- Top slide of a drilling vise: carries the fixed jaw, the bed and the clamp screw's thread. Datum: the bed surface.
- Below: a saddle with a 60 degree dovetail, 64 mm across the face, 54 mm at the neck, 10 mm deep. Between its rails is a trough 54 mm wide and 19 mm deep. Along its middle run a 12 mm screw, 10 mm below the way face, and a 24 mm nut post.
- Fixed jaw plate: 100 x 30 x 6 mm, held by two M5 x 16 screws from behind, 56 mm apart, 17.5 mm above the bed.
- Moving jaw: same plate, 50 mm foot, 90 mm travel. Its tongue is 19.95 mm wide and 40 mm long. A keeper under it, 48 x 30 x 6 mm, bears 11.1 mm below the bed; its bolt heads add 4 mm.
- Clamp screw: trapezoidal 16 x 4, 16 mm above the bed, 4 kN.
- Cross screw's bearing plate: two M5 bolts, 33 mm apart, in the fixed-jaw end, 10 mm above the way face.
- Drilling thrust 1.5 kN. 5,000 a year.

Clamping stretches and bows this part, and a bowed dovetail jams, so stiffness along the bed decides the shape. I use sand-cast grey iron, milled on ways, bed and jaw seat, with the boss threaded on a lathe.

The bed is 11 mm thick over the 10 mm dovetail. Two ribs, 8 mm wide and 15 mm deep, run 168 mm along the trough. They stand 32 mm apart, so the nut post passes between them with 4 mm a side, and the keeper has its channel there too.

The fixed jaw is 16 mm thick at the bed: 4 kN at 30 mm height gives 31 MPa. Its root is rounded to 1.5 mm. The seats behind it leave 10.5 mm of grip, so the screws enter the plate by 5.5 mm and stay below its face.

The boss is 20 mm long and countersunk outside. At least three full turns carry the load, 4,000 / (π x 14 x 2 x 3) = 15 MPa. The slot for the tongue is 20 mm wide and 148 mm long, enough for 90 mm of travel.

CAD program (CadQuery, mm):

```python
"""Vise body. Origin: on the bed, in the middle of the fixed-jaw end. z points down, toward the saddle."""

from math import radians, tan
import cadquery as cq

STOCK = 3
DRAFT = 1.5
CAST_R = 3
BREAK = 0.5
M5 = 5
M5_CLEAR = 5.5
SPOT_D = 10
M5_CORE = 4.2
TAP_DEPTH = 12
TAP_ROOM = 3
DOVE_W, DOVE_NECK, DOVE_H, DOVE_ANGLE = 64, 54, 10, 60
FLANK = 1 / tan(radians(DOVE_ANGLE))
DOVE_TIP = DOVE_NECK / 2 + DOVE_H * FLANK
BASE_W = 110
SLIDE_W = 90
CROSS_AXIS = 10
BED_T, JAW_H, JAW_TOP = 11, 30.5, 25
FIXED_T, BACK_CUT, CHEEK_H, CHEEK_W, CHEEK_R = 16, 6, 21, 9, 4  # fixed jaw
JAW_T = 20
JAW_PLATE_T = 6
CAP_PITCH, CAP_Z, CAP_GRIP, CROSS_BOLTS, CROSS_DROP = 56, -17.5, 10.5, 33, 20
OPENING = 90
CLAMP_AXIS = 16
ROOT_R = 1.5
BOSS_L, BOSS_W, BOSS_ANGLE, BOSS_R, BOSS_SINK = 20, 44, 78, 10, 19
NOSE_L, NOSE_W, NOSE_R = 42, 50, 10  # the bed narrows toward the boss
RIB_L, RIB_W, RIB_H, RIB_RAMP = 168, 8, 15, 20  # two ribs in the saddle's trough keep the dovetail straight under clamping
GUIDE_W, GUIDE_L, GUIDE_R, CHANNEL_W = 20, 148, 6.5, 32
FOOT_L = 50
SHUT_X = FIXED_T + 2 * JAW_PLATE_T
BOSS_X = SHUT_X + FOOT_L + OPENING
BODY_L, BODY_H = BOSS_X + BOSS_L, BED_T + DOVE_H
GUIDE_X = (FIXED_T + BOSS_X) / 2
THREAD_ANGLE = 30
CREST_GAP = 0.25
BACKLASH = 0.1
CLAMP_D = 16
CLAMP_P = 4
FIXED_FACE = cq.Plane((FIXED_T, 0, CAP_Z), xDir=(0, -1, 0), normal=(-1, 0, 0))
SLOPE, THROUGH = tan(radians(DRAFT)), 300


def outline(corners, mirrored=False):
    """A polygon from corners (u, v) or (u, v, radius); mirrored adds the half at -u."""
    if mirrored:
        corners = corners + [(-u, *rest) for u, *rest in reversed(corners) if u]
    points = [c[:2] for c in corners]
    sketch = cq.Sketch().polygon(points + points[:1])
    for u, v, radius in (c for c in corners if len(c) == 3):
        sketch = sketch.reset().vertices(cq.selectors.NearestToPointSelector((u, v, 0))).fillet(radius)
    return sketch.reset()


def prism(plane, corners, mirrored=False, length=THROUGH):
    """Extrudes an outline to both sides of a plane."""
    return (cq.Workplane(plane).workplane(offset=-length / 2)
            .placeSketch(outline(corners, mirrored)).extrude(length))


def tapped_hole(size, core, depth, workplane):
    """A blind thread, drilled deeper than it is tapped."""
    thread = workplane.circle(size / 2).extrude(depth)
    drill = workplane.circle(core / 2).extrude(depth + TAP_ROOM)
    return thread, drill


def male_dovetail(body, plane):
    """Cuts flanks and shoulders. The way face lies at v = 0, the metal toward +v."""
    land = (DOVE_TIP - DOVE_W / 2) / FLANK
    return body.cut(prism(plane, [(DOVE_W / 2, -2 * RIB_H), (DOVE_W / 2, land), (DOVE_NECK / 2, DOVE_H),
                                  (BASE_W, DOVE_H), (BASE_W, -3 * RIB_H)], True))


def groove_sizes(d, pitch, inside):
    """Diameter and width of the floor of a trapezoidal thread. The backlash comes off the screw."""
    width = pitch / 2 - (pitch / 2 + 2 * CREST_GAP) * tan(radians(THREAD_ANGLE / 2))
    return (d + 2 * CREST_GAP, width) if inside else (d - pitch - 2 * CREST_GAP, width + BACKLASH)


def cut_thread(body, d, pitch, start, length, inside=False):
    """Cuts a right-hand groove along the z axis of "start". A screw and a nut with the same start are in mesh."""
    floor, width = groove_sizes(d, pitch, inside)
    mouth = d - pitch - 1 if inside else d + 1
    wide = width + abs(mouth - floor) * tan(radians(THREAD_ANGLE / 2))
    helix = cq.Workplane(obj=cq.Wire.makeHelix(pitch, pitch, d / 2))
    turn = (cq.Workplane("XZ")
            .polyline([(floor / 2, -width / 2), (mouth / 2, -wide / 2), (mouth / 2, wide / 2), (floor / 2, width / 2)])
            .close().sweep(helix, isFrenet=True).val())
    turns = [turn.moved(start * cq.Location((0, 0, k * pitch), (0, 0, 1), -90 if inside else 90))
             for k in range(-2, round(length / pitch) + 1)]
    return body.cut(cq.Workplane().newObject(turns))


def body_casting():
    shoulder, top, crest, face, boss = BED_T + STOCK, BODY_H + STOCK, BODY_H + RIB_H, FIXED_T + STOCK, BOSS_X - STOCK
    lean, crown, way = (shoulder + JAW_H) * SLOPE, BOSS_W / 2 - JAW_H / tan(radians(BOSS_ANGLE)), DOVE_W / 2 + STOCK
    toe, inner, outer = (BODY_L - RIB_L) / 2 - 1, CHANNEL_W / 2 - STOCK, CHANNEL_W / 2 + RIB_W + STOCK
    plane = cq.Plane((0, 0, shoulder), xDir=(0, -1, 0), normal=(0, 0, 1))
    plan = outline([(SLIDE_W / 2, -FIXED_T), (SLIDE_W / 2, BODY_L - NOSE_L, NOSE_R), (NOSE_W / 2, BODY_L, NOSE_R)], True)
    part = cq.Workplane(plane).placeSketch(plan).extrude(crest, taper=DRAFT)
    part = part.union(cq.Workplane(plane).placeSketch(plan).extrude(-2 * JAW_H, taper=DRAFT))
    part = part.intersect(prism("XZ", [
        (-STOCK, top), (-STOCK - lean, shoulder), (-STOCK, -CHEEK_H / 2), (1, -CHEEK_H, CHEEK_R), (BACK_CUT - 1, -CHEEK_H),
        (BACK_CUT, -JAW_TOP, CAST_R), (face, -JAW_TOP), (face + 1, -STOCK, CAST_R), (boss - 1, -STOCK, CAST_R),
        (boss, -JAW_H), (BODY_L + 1, -JAW_H), (BODY_L + 1, shoulder), (BODY_L - toe + STOCK, top), (BODY_L - toe, top),
        (BODY_L - toe - RIB_RAMP, crest, NOSE_R), (toe + RIB_RAMP, crest, NOSE_R), (toe, top)]))
    part = part.cut(prism(cq.Plane.named("YZ", (BOSS_X, 0, 0)), [
        (crown, -JAW_H, BOSS_R), (BOSS_W / 2, -STOCK, CAST_R), (BASE_W, -STOCK), (BASE_W, -2 * JAW_H)],
        True, 3 * BOSS_L))  # screw boss
    part = part.cut(prism(cq.Plane.named("YZ", (GUIDE_X, 0, 0)), [
        (inner, top), (inner + 1, crest + 1), (outer - 1, crest + 1), (outer, top, CAST_R), (way, top),
        (way + 1, shoulder, CAST_R), (BASE_W, shoulder), (BASE_W, 2 * crest)], True))
    part = part.cut(prism("XZ", [(-BACK_CUT, JAW_TOP - 2 * BACK_CUT), (BACK_CUT, -JAW_TOP), (-BACK_CUT, -JAW_TOP)],
                          length=SLIDE_W - 2 * CHEEK_W))  # hollow back between the cheeks
    channel = (cq.Workplane("XY", origin=(GUIDE_X, 0, top))
               .placeSketch(cq.Sketch().rect(GUIDE_L - 2 * STOCK, 2 * inner).vertices().fillet(GUIDE_R).reset())
               .extrude(-DOVE_H, taper=DRAFT)
               .faces("<Z").edges().fillet(CAST_R))
    slot = (cq.Workplane("XY", origin=(GUIDE_X, 0, -STOCK))
            .slot2D(GUIDE_L - 6 * STOCK, GUIDE_W - 2 * STOCK)
            .extrude(shoulder + STOCK, taper=DRAFT))
    return part.cut(channel).cut(slot)


def cap_screw_holes(body, face, grip):
    """Holes for the screws of a jaw plate, with their seats behind the jaw."""
    holes = cq.Workplane(face).rarray(CAP_PITCH, 1, 2, 1).circle(M5_CLEAR / 2).extrude(grip)
    seats = cq.Workplane(face).workplane(offset=grip).rarray(CAP_PITCH, 1, 2, 1).circle(SPOT_D / 2).extrude(JAW_T)
    return body.cut(holes).cut(seats)


body = body_casting().intersect(cq.Workplane().box(THROUGH, THROUGH, THROUGH, centered=(False, True, True)))
body = male_dovetail(body, cq.Plane((GUIDE_X, 0, BODY_H), xDir=(0, 1, 0), normal=(-1, 0, 0)))
body = body.cut(
    cq.Workplane("XY", origin=(BODY_L / 2, 0, BODY_H))  # way face, round the ribs
    .rect(THROUGH, SLIDE_W)
    .pushPoints([(0, -(CHANNEL_W + RIB_W) / 2), (0, (CHANNEL_W + RIB_W) / 2)])
    .rect(RIB_L, RIB_W)
    .extrude(2 * RIB_H)
)
body = body.cut(prism("XZ", [(FIXED_T, -2 * JAW_H), (FIXED_T, 0, ROOT_R), (BOSS_X, 0, ROOT_R), (BOSS_X, -2 * JAW_H)]))
for width, floor in (CHANNEL_W, BED_T), (GUIDE_W, -BREAK):  # keeper channel and guide slot
    body = body.cut(
        cq.Workplane("XY", origin=(GUIDE_X, 0, floor))
        .rect(GUIDE_L, width).extrude(2 * BODY_H)
        .edges("|Z").fillet(GUIDE_R)
    )
body = cap_screw_holes(body, FIXED_FACE, CAP_GRIP)
cross_bolts = cq.Workplane("YZ", origin=(0, 0, BODY_H + CROSS_AXIS - CROSS_DROP)).rarray(CROSS_BOLTS, 1, 2, 1)
for hole in tapped_hole(M5, M5_CORE, TAP_DEPTH, cross_bolts):
    body = body.cut(hole)
boss = cq.Location(cq.Plane.named("YZ", (BOSS_X, 0, -CLAMP_AXIS)))
body = (body.copyWorkplane(cq.Workplane("YZ", origin=(BODY_L, 0, -CLAMP_AXIS)))
        .cskHole(CLAMP_D - CLAMP_P, BOSS_SINK, 90, depth=BOSS_L))
body = cut_thread(body, CLAMP_D, CLAMP_P, boss, BOSS_L, inside=True)

result = body
```
